When a gas fitter tightens the site's pipe into a home generator with up to 60 N m, this part must pass the torque, and the pipe's weight, from the inlet fitting to the rear wall. 20,000 are made a year. The fitting's hexagon, 27 mm across flats, stands out through a 38 mm hole in the 1.9 aluminium wall and ends 6 proud of it, and may have come to rest at any angle; two M6 threads in the wall lie level with its centre, 38 to either side. It stays outdoors in the rain.

A flat ring spanner bolted to the wall does the job. Its hexagonal hole is 27.3 across flats, so it slips over the fitting after the wall is on. That leaves the fitting about 1 degree of play each way, in which the gas valve behind it would take the torque. So the plate is turned anticlockwise, seen from outside, until it stops against the hexagon, and is held there while it is bolted.

The hexagon's angle is unknown but repeats every 60 degrees, so 30 each way is enough. Two slots on a radius of 38 give 32.

Those slots run the way the torque turns, so the bolts hold by friction. With about 8 kN in each, 2 x 8000 x 0.12 x 0.038 = 73 N m, against 60. Coating under the plate could lower that, so it is to be tested.

The plate is 100 across, which leaves 8 outside the 8 mm slots and covers the wall's hole. At 3.04 thick it stays within the 6 of hexagon that stand proud.

Everything is flat, so one compound die pierces and blanks it from DC01. It is then tumbled and zinc plated against rain.

The model, in FreeCAD:

```python
"""Inlet plate, where it stands in the generator: the wall's outer face is y = 326, with y pointing outward and z up,
and the hexagon's centre is at x = 422, z = 145."""

import FreeCAD as App
import Part
from FreeCAD import Vector
from math import cos, radians, sin, sqrt

GAUGE_11 = 3.04
WALL_Y = 326
GAS_X = 422
VALVE_Z = 145
INLET_FLATS = 27
INLET_SCREWS = 76
INLET_SLOT = 8
INLET_SWING = 32


def polar(radius, angle, centre):
    return centre + Vector(radius * cos(radians(angle)), 0, radius * sin(radians(angle)))


def hexagon(flats, at, r):
    points = [polar(flats / sqrt(3), 60 * i, at) for i in range(6)]
    prism = Part.Face(Part.makePolygon(points + points[:1])).extrude(Vector(0, GAUGE_11, 0))
    corners = [e for e in prism.Edges if e.BoundBox.YLength > GAUGE_11 / 2]
    return prism.makeFillet(r, corners)


def slot(side, at):
    """A round-ended slot along the screw circle, centred on the angle side."""
    radius, half = INLET_SCREWS / 2, INLET_SLOT / 2
    start, end = side - INLET_SWING, side + INLET_SWING
    outer = [polar(radius + half, a, at) for a in (start, side, end)]
    inner = [polar(radius - half, a, at) for a in (end, side, start)]
    end_tip = polar(half, end + 90, polar(radius, end, at))
    start_tip = polar(half, start - 90, polar(radius, start, at))
    wire = Part.Wire([
        Part.Arc(*outer).toShape(),
        Part.Arc(outer[2], end_tip, inner[0]).toShape(),
        Part.Arc(*inner).toShape(),
        Part.Arc(inner[2], start_tip, outer[0]).toShape(),
    ])
    return Part.Face(wire).extrude(Vector(0, GAUGE_11, 0))


# Takes the fitter's torque and the pipe's weight off the gas valve; it is turned to suit the hexagon and then bolted
centre = Vector(GAS_X, WALL_Y, VALVE_Z)
plate = Part.makeCylinder((INLET_SCREWS + 3 * INLET_SLOT) / 2, GAUGE_11, centre, Vector(0, 1, 0))
plate = plate.cut(hexagon(INLET_FLATS + 0.3, centre, 0.8))
for side in (0, 180):
    plate = plate.cut(slot(side, centre))

result = plate
Part.show(result)
```
